- Push-button catch that locks a brace's upper-arm cuff at one of five lengths.
- Datum: middle of the cuff's slider, on the bar's outer face; x up the arm, y toward the button, z outward.
- Bar: 35 mm wide, 4 thick. Notches in its edge at y = -17.5 are 4 wide and 2.5 deep, 10 apart; the engaged one lies at x = -22.
- Slider: 46 wide, with its top at z = 9.5. Two M5 screws pass through it at x = 14 and -14, y = 0. A plate closes its back at z = -4.2.
- Spring: 3 mm across and 9 long as fitted, from y = 9 to 18 at z = 5.5, pushing toward the button.
- Motion: 3 mm inward to release.
- Load: about 50 N along the bar, from the hand load and the brace's weight.
- 50 a year.

Pressing on one edge has to free a notch on the other, so the catch crosses the bar. An 8 mm wide, 2 mm thick cross bar passes between the screws. From its far end an arm runs down the bar to the tooth at x = -22.

The spring pushes the button out and so pulls the tooth into its notch. Pressed 3 mm, the tooth stands 0.5 mm clear of the edge.

The tooth is 3.4 mm wide for a 4 mm notch, and reaches through the bar's full thickness. At 50 N, 2.25 mm from its root, it sees 50 × 2.25 / (4 × 3.4² / 6) = about 15 MPa, which PA12 carries. A heel under the button reaches down to the slider's back plate and keeps the button from tipping.

The 2 mm deep spring pocket lies square to tooth and heel. Powder printing makes them in one piece, where a mould would need a slide.

CAD program (CadQuery, mm):

```python
"""Upper catch."""

import cadquery as cq

STRUT_W = 35
UPPER_T = 4  # the upper strut, which the top cuff twists with 9 N m
SPRING_D = 3  # of the catches
SPRING_L = 9
GAP = 0.25  # running play of printed pieces
SLIDER_T = 9.5  # over the strut
LENGTH_NOTCH_W = 4
LENGTH_NOTCH_DEEP = 2.5
LENGTH_NOTCH_R = 1
CATCH_W = 8
CATCH_T = 2
CATCH_TRAVEL = 3
CATCH_BUTTON = 10
CATCH_FACE = 16
CATCH_OUT = 25
CATCH_FAR = 19
CATCH_Z = GAP
CATCH_SPRING_Y, CATCH_SPRING_Z = 18, 5.5  # the slider's pocket for the spring keeps a wall of 1.25 over the channel that the catch runs in
UPPER_REACH = -22  # the upper catch's tooth lies this far down the strut
CENTRED_X = (True, False, False)


# The catch's cross bar and arm
bar = cq.Workplane("XY", origin=(0, -CATCH_FAR, CATCH_Z)).box(
    CATCH_W, CATCH_FAR + CATCH_OUT, CATCH_T, centered=CENTRED_X
)
arm_x = UPPER_REACH - LENGTH_NOTCH_W / 2 + 0.3
arm = cq.Workplane("XY", origin=(arm_x, -CATCH_FAR, CATCH_Z)).box(
    -arm_x, 7, CATCH_T, centered=False
)

button = (
    cq.Workplane("XY", origin=(0, CATCH_FACE, CATCH_Z))
    .box(CATCH_BUTTON, CATCH_OUT - CATCH_FACE, SLIDER_T - CATCH_Z - 0.5, centered=CENTRED_X)
    .edges("|Z")
    .fillet(1.5)
    .faces(">Z")
    .edges()
    .fillet(1)
)

tip = STRUT_W / 2 - LENGTH_NOTCH_DEEP
tooth = (
    cq.Workplane("XY", origin=(UPPER_REACH, -CATCH_FAR, -UPPER_T))
    .box(LENGTH_NOTCH_W - 0.6, CATCH_FAR - tip, UPPER_T + CATCH_Z, centered=CENTRED_X)
    .edges("|Z and >Y")
    .fillet(LENGTH_NOTCH_R - 0.2)
)

# heel on the slider's back
heel_y = STRUT_W / 2 + CATCH_TRAVEL + 0.4
heel = cq.Workplane("XY", origin=(0, heel_y, -UPPER_T)).box(
    CATCH_W, CATCH_OUT - heel_y, UPPER_T + CATCH_Z, centered=CENTRED_X
)

spring = (
    cq.Workplane("XZ", origin=(0, CATCH_SPRING_Y, CATCH_SPRING_Z))
    .circle(SPRING_D / 2 + GAP)
    .extrude(SPRING_L)
)

result = bar.union(arm).union(button).union(tooth).union(heel).cut(spring)
```
